An operator who walks with a pallet truck sets its speed with either thumb, often in gloves. Design the thumb lever; the same piece must serve both sides of the handle, 400 a year.

Datum: the handle's middle, on the lever's axis; z outward.

- The lever turns on a fixed steel bar of 10 mm by ±30°. The bar carries the hand's pull.
- A steel shaft of 4 mm, 14 mm from the axis, ties both levers to a sensor in the middle. It ends at z = 56 and must sit in the lever without play or screws.
- The handle's middle part ends at z = 40, and its outer loop begins at z = 77.
- The thumb normally pushes with about 20 N. The shaft meets the end stops, not the lever.
- It must be easy to see against a black handle. Indoors, dry.

Thumbs push from both sides, so the lever has two wings, 64 mm from tip to tip. At 30° each tip moves 17 mm, enough to meter speed in a glove. It is moulded in yellow PA6, which runs well on a steel bar.

The body is a cup with 2.2 mm walls, from z = 44 to 76, closed on the outside and open toward the handle's middle, where the hollow is out of sight. Walls lean by 1° for the mould.

A hub inside runs on the bar. It reaches in to z = 41, 1 mm from the handle's middle part, so on that side only this small ring can rub. Its bore is 10.3 mm at the outer end and widens inward, which lets the core draw.

A second tube, 14 mm off the axis, takes the shaft. Its seat is reamed to 3.95 mm, 13.5 deep, and the 4 mm shaft is pressed in for 12 mm. The wings are symmetrical, so one mould serves both hands.

The model, in build123d:

```python
"""Throttle."""

from math import sin, tan, acos
from build123d import *

GRIP_HALF = 40
DRAFT = 1
THROTTLE_X = (44, 76)
THROTTLE_WALL = 2.2
GRIP_BAR = 10
THROTTLE_PLAY = 0.3
THROTTLE_SHAFT = 4
THROTTLE_CRANK = 14
THROTTLE_SEAT, THROTTLE_SEAT_DEEP = 3.95, 13.5  # the shaft is pressed into both
CUT = Mode.SUBTRACT


def at_z(z):
    return Plane.XY.offset(z)


def lifted(sketch, plane):
    """The sketch on that plane, facing the plane's way."""
    return [plane * (f if f.normal_at().Z > 0 else -f) for f in sketch.sketch_local.faces()]


def outline(points, plane=Plane.XY):
    """A closed outline through corners (u, v) or (u, v, radius)."""
    spots, ends = [Vector(p[:2]) for p in points], []
    with BuildSketch() as sketch:
        with BuildLine():
            for k, (here, point) in enumerate(zip(spots, points)):
                back, on = (spots[k - 1] - here).normalized(), (spots[(k + 1) % len(spots)] - here).normalized()
                radius, half = point[2] if len(point) > 2 else 0, acos(max(-1, min(1, back.dot(on)))) / 2
                ends.append((here + back * radius / tan(half), here + on * radius / tan(half)))
                if radius:
                    ThreePointArc(ends[-1][0], here + (back + on).normalized() * radius * (1 / sin(half) - 1), ends[-1][1])
            for (_, start), (end, _) in zip(ends, ends[1:] + ends[:1]):
                if (end - start).length > 1e-6:
                    Line(start, end)
        make_face()
    return lifted(sketch, plane)


def discs(across, spots=((0, 0),), plane=Plane.XY):
    with BuildSketch() as sketch:
        with Locations(*spots):
            Circle(across / 2)
    return lifted(sketch, plane)


def both_sides(half):
    """The corners of an outline's right half, followed by their mirror images."""
    return [*half, *((-p[0], *p[1:]) for p in half[::-1])]


def holes(across, spots, plane, depth):
    extrude(discs(across, spots, plane), depth, mode=CUT)


def spun(profile, mode=Mode.ADD):
    """Revolves corners (radius, z) about z."""
    revolve(outline(profile, Plane.XZ), Axis.Z, mode=mode)


def turned(profile):
    with BuildPart() as piece:
        spun(profile)
    return piece.part


def throttle_moulding():
    """A cup with two thumb wings, on a hub that runs on the grip bar; its axis is z. The bore is narrowest at the outer end."""
    (inner, outer), bore, pin, nose = THROTTLE_X, (GRIP_BAR + THROTTLE_PLAY) / 2, THROTTLE_SHAFT / 2, GRIP_HALF + 1
    wings = outline(both_sides([(10, -19, 12), (18, -9, 14), (32, -5, 4), (32, 5, 4), (18, 9, 14), (10, 19, 12)]), at_z(inner))
    floor, crank = outer - THROTTLE_WALL, Pos(0, -THROTTLE_CRANK, 0)
    extrude(wings, outer - inner, taper=DRAFT)
    extrude(offset(wings, -THROTTLE_WALL, mode=Mode.PRIVATE), floor - inner, taper=DRAFT, mode=CUT)
    spun([(0, nose), (bore + 1.9, nose), (bore + 2.3, floor), (0, floor)])
    add(crank * turned([(0, inner), (pin + 1.6, inner), (pin + 1.9, floor), (0, floor)]))
    add(crank * turned([(0, inner), (pin - 0.2, inner), (pin - 0.5, floor), (0, floor)]), mode=CUT)
    spun([(0, nose), (bore + 0.35, nose), (bore, outer), (0, outer)], CUT)


with BuildPart() as throttle:
    throttle_moulding()
    holes(THROTTLE_SEAT, [(0, -THROTTLE_CRANK)], at_z(THROTTLE_X[0]), THROTTLE_SEAT_DEEP)

result = throttle.part
```
